Long flat copper arcs at the end of a motor winding can sag together before the potting resin sets. Something must keep them apart.

- The arcs are 1.5 mm thick and run from radius 53 to 61 round the motor's axis.
- There are three layers; their front faces lie at 0, 3.5 and 7 mm along the axis. At some places only two layers are present.
- The arcs are brazed at their ends by then, so the piece must go on from the axis outward.
- Nothing may reach inside radius 49.5, where the resin's bore is. The resin's rear face lies at 10.5 mm, measured along the axis like the layers.
- It stays in the resin, next to live copper at up to 140 °C.
- Three per motor, 6,000 a year.

Only the inner edges of the arcs are free, so the piece is a comb that slides over them from inside. It has three slots, 1.7 mm wide, for 1.5 mm copper, and the same comb serves where one layer is missing.

With that play nothing holds the comb on the copper. It can drop off when the winding is tilted, or slide 1.3 mm inward to the potting mould's core and lose its cover of resin. So each comb is glued. The winding stands upright with the arcs on top, where a comb rests on them by its own weight. It is pushed home and gets a small drop of two-part epoxy adhesive beside it, on the rear face of the rearmost arc there. That face lies at least 2 mm below the resin's, so the drop is buried too. The winding isn't moved until all three drops have set, which adds a short wait to each motor.

The spine is 1.9 mm thick and starts at radius 50.8, so resin still covers it towards the bore. The teeth end at radius 60, within the arcs' width, which keeps them clear of whatever stands outside. Between two slots 1.8 mm of plastic remains as spacer. The whole comb is 12.5 mm long and 3 mm thick. It runs from 2 mm in front of the first arc's front face to 10.5 mm behind it, so its rear end comes level with the resin's face, give or take 0.1 mm of play, and stays bare there. That end is plastic, 1.9 mm thick over the last slot, so no copper is bared.

PPS with 40% glass insulates and stays stiff far above 140 °C. The comb is a plain flat outline, so it is moulded lying down, without slides, in a small two-part mould parted through its middle.

The model, in build123d:

```python
"""Jumper comb. x points outward and y rearward, from the first jumper's front face."""

from build123d import *

LINK_T = 1.5
LINK_LEVELS = (254.5, 258, 261.5)
LINK_PLAY = 0.1  # on each side of the copper; a drop of epoxy holds the comb until the resin has set
JUMPER_BAND = (53, 61)
COMB_T = 3
COMB_WALL = 1.9
COMB_FROM, COMB_TO = JUMPER_BAND[0] - 3 * LINK_PLAY - COMB_WALL, JUMPER_BAND[1] - 1

levels = [level - LINK_LEVELS[0] + LINK_T / 2 for level in LINK_LEVELS]
slot = LINK_T + 2 * LINK_PLAY
with BuildPart() as comb:
    with BuildSketch():
        with Locations(((COMB_FROM + COMB_TO) / 2, levels[1])):
            RectangleRounded(COMB_TO - COMB_FROM, levels[-1] - levels[0] + slot + 2 * COMB_WALL, 0.5)
        with Locations([(COMB_FROM + COMB_WALL, y) for y in levels]):
            Rectangle(COMB_TO - COMB_FROM, slot, align=(Align.MIN, Align.CENTER), mode=Mode.SUBTRACT)
    extrude(amount=COMB_T / 2, both=True)

result = comb.part
```
